In the arm latch of a folding drone, a cup of disc springs pulls on a lever's barrel nut. One piece has to close the cup and connect it to the nut.

Distances run from the cup's open end toward the nut:
- Cup: 19 mm outside, internal thread M16 × 1, 7 mm deep. With the latch open it can be turned, by a pin spanner in a 3 mm hole in its side.
- Barrel nut: 10 mm diameter, lying across, its axis at 29.3 mm, with a through thread M6 × 0.75.
- The lever turns on the nut, so nothing may stand out past 34.3 mm.
- Between them the piece passes through a slot 8 mm wide, which begins at 2.8 mm.
- Pull: 1.5 kN, from springs of 2.5 kN/mm. The fitter must be able to set it, and it must hold under vibration.
- Wet with crop chemicals. 1,200 a year.

I turn plug, collar and rod as one piece from 303 stainless bar. It needs no coating in the spray, and it machines freely enough for 1,200 a year. The sulphur that frees the cut also lets chlorides pit it sooner than 304, so the latch must be rinsed after spraying.

The plug is M16 × 1 and 6 mm long, so it can't bottom in the 7 mm thread. A 19 mm collar, 2 mm thick, seats on the cup's rim and matches its outside. It ends 0.8 mm before the slot.

From there a 6 mm rod clears the 8 mm slot by 1 mm a side. It ends at 32.3 mm: 3 mm past the nut's axis and 2 mm short of its far side, so there is room to adjust without fouling the lever.

The last 14 mm carry the fine M6 × 0.75 thread. A quarter turn moves the springs by 0.19 mm, or 0.47 kN; with a coarse thread it would be 0.63 kN. The piece has no flats for a spanner: the fitter turns the cup, and the plug must carry the rod round with it. So the plug goes in first, with threadlocker, driven home by two nuts locked together on the rod's thread, and cures before the latch is set. Left dry, it could let off the whole pull in 0.6 of a turn. Threadlocker in the barrel nut then keeps the setting. On about 22 mm² the pull gives 68 N/mm².

The model, in CadQuery:

```python
"""Latch rod. Its plug shuts the spring cup. Its fine thread in the barrel nut sets the latch. Both threads take threadlocker."""

import cadquery as cq

LEAD_IN = 0.5
ROOT_BACK = -30
LUG_FACE = 35
LINK_EYE = 14
LINK_X = ROOT_BACK + LINK_EYE / 2 + 0.2
CAM_R = 9.5
CAM_THROW = 4
BARREL_X = LUG_FACE + CAM_R + CAM_THROW
CUP_START = 9
CUP_L = 33
CUP_D = 19
CUP_THREAD = 16
ROD_START = CUP_START + CUP_L
ROD_PLUG = 6
ROD_FLANGE = 2
ROD_L = BARREL_X + 3 - LINK_X - ROD_START


def turned(corners):
    """Revolves corners (diameter, z) about z."""
    return (
        cq.Workplane("XZ")
        .polyline([(d / 2, z) for d, z in corners])
        .close()
        .revolve(360, (0, 0, 0), (0, 1, 0))
    )


ROD_RELIEF = 14.4

result = turned([
    (0, -ROD_PLUG), (CUP_THREAD - 1.2, -ROD_PLUG), (CUP_THREAD, 0.6 - ROD_PLUG), (CUP_THREAD, -1.5),
    (ROD_RELIEF, -1.5), (ROD_RELIEF, 0), (CUP_D, 0), (CUP_D, ROD_FLANGE - LEAD_IN),
    (CUP_D - 1, ROD_FLANGE), (7, ROD_FLANGE), (6, ROD_FLANGE + LEAD_IN), (6, ROD_L - LEAD_IN), (5, ROD_L), (0, ROD_L),
])
```
